The lower eye of a small suspension shock has to pivot beside a sheet-steel frame. Measured outward from the frame's outer face, the eye's middle is at 23.3 mm; the eye is 11 mm wide, 19 mm across and bored 12.7 mm. An M10 cap screw with a 16 mm head passes through eye and frame into a nut. Design the piece between screw and eye that lets the eye turn freely while the screw stays tight. The shock pushes with up to 390 N at full bump and tilts a few degrees as the wheels move. There are two in each drive unit, so 1,200 a year, used indoors.

The screw must clamp something solid, or it would pinch the eye. A stepped sleeve does this: it is 28.9 mm long, bored 10.2 mm for the screw, and turned from free-cutting bar in one diameter step, then blackened.

The first 17.7 mm is 15 mm in diameter and forms a shoulder that holds the eye off the frame. The last 11.2 mm is 12.5 mm in diameter, so the 11 mm eye has 0.2 mm of play both along and across. The screw head keeps it on. Pressure in the eye is only 390 / (12.5 × 11) = 2.8 MPa.

The thin end limits the tightening. At 15 N m the screw pulls about 7.5 kN, and the end face, after its 0.2 mm chamfers, has 27 mm²: about 280 MPa. The screw should not be tightened further.

The model, in OpenSCAD:

```openscad
// Shock sleeve. Its z runs outward from the drive unit's middle, so the frame's outer face is at z = 98.5.

$fn = 96;

PIVOT_PLAY = 0.2;
SHEET = 3.04;
PIVOT_HOLE = 10.2;  // for the M10 screw, which clamps the sleeve with 15 N m
EAR_OUTSIDE = 134;
SWING_W = 197;
EYE_BORE = 12.7;
EYE_W = 11;
TOP_EYE_W = 16;
TUBE_L = TOP_EYE_W + 2.4;  // tube in the shock's upper eye, held between two sheet ears; that eye floats along it, which takes up what the weldments stray
SHOCK_X = EAR_OUTSIDE - SHEET - TUBE_L / 2;
SHOCK_HEAD = SHOCK_X + EYE_W / 2 + 0.1;

collar_r = 15 / 2;
seat_r = (EYE_BORE - PIVOT_PLAY) / 2;
bore_r = PIVOT_HOLE / 2;
foot = SWING_W / 2;
shoulder = SHOCK_HEAD - EYE_W - 0.2;
edge = 0.2;  // chamfer of the sharp edges

module half_section() {
    polygon([
        // outside, upward
        [collar_r - edge, foot],
        [collar_r, foot + edge],
        [collar_r, shoulder - edge],
        [collar_r - edge, shoulder],
        [seat_r, shoulder],
        [seat_r, SHOCK_HEAD - edge],
        [seat_r - edge, SHOCK_HEAD],
        // bore, downward
        [bore_r + edge, SHOCK_HEAD],
        [bore_r, SHOCK_HEAD - edge],
        [bore_r, foot + edge],
        [bore_r + edge, foot]
    ]);
}

rotate_extrude() half_section();
```
